Joint pin wanted, 200,000 a year, for the linkage of a wiper gearbox. It is fixed in a rocker and the connecting rod swings on it.

All heights run down from the rocker's top face. The rocker is steel, 5 mm thick, with a 6.5 mm hole, countersunk at 90 degrees to 9.5 mm on top. A gear wheel passes 1 mm above that face, so nothing may stand up there. Below the rocker the rod's bush turns on the pin: 8 mm bore, 5.5 mm long, with a 15 mm flange at its lower end. Give it 0.4 mm end play in all, and keep the rod from dropping off. The cover's floor is at 14 mm.

The rod's force reaches an estimated 1.5 kN, both ways, at the bush's middle. It works in a greasy gearbox.

The pin is a stepped round with a head, so it is cold headed in 23MnB4 bolt steel, and only the journal is ground.

A plain 6.5 mm tail goes through the rocker and is riveted into the countersink. It ends flush, so the wheel clears it. The journal is 7.96 mm across, and its shoulder seats on the rocker's underside, which lets the rivet pull tight without pinching the bush. The journal is 5.9 mm long: the bush plus its play.

A 13 mm head, 2 mm thick, holds the bush's flange from below. It ends at 12.9 mm, 1.1 mm above the cover.

The tail is the weak section. The force acts 2.95 mm from the rocker's face, so it bends with 1500 x 2.95 / 27 = 164 MPa, which this steel takes. The bush sees 1500 / (8 x 5.5) = 34 MPa.

The model, in CadQuery:

```python
"""Link pin, drawn as riveted and upside down: z is the depth below the rocker's top face.

Before riveting, the tail is a plain 6.5 mm round and stands about 0.8 mm above that face, to fill the countersink.
"""

import cadquery as cq

JOURNAL_PLAY = 0.04
SET_BRIM = 1.5
LINK_BUSH = (8, 10, 5.5)
LINK_SHANK_D = 6.5
LINK_HEAD_D = 13
ROCKER_T = 5
END_PLAY = 0.2

r, neck = (LINK_BUSH[0] - JOURNAL_PLAY) / 2, ROCKER_T + LINK_BUSH[2] + 2 * END_PLAY

profile = [
    (0, 0),
    (LINK_SHANK_D / 2 + SET_BRIM, 0),
    (LINK_SHANK_D / 2, SET_BRIM),
    (LINK_SHANK_D / 2, ROCKER_T),
    (r, ROCKER_T),
    (r, neck),
    (LINK_HEAD_D / 2, neck),
    (LINK_HEAD_D / 2, neck + 2),
    (0, neck + 2),
]

body = (
    cq.Workplane("XZ")
    .polyline(profile)
    .close()
    .revolve(360, (0, 0, 0), (0, 1, 0))
    .faces(">Z")
    .edges()
    .fillet(0.5)
)

result = body
```
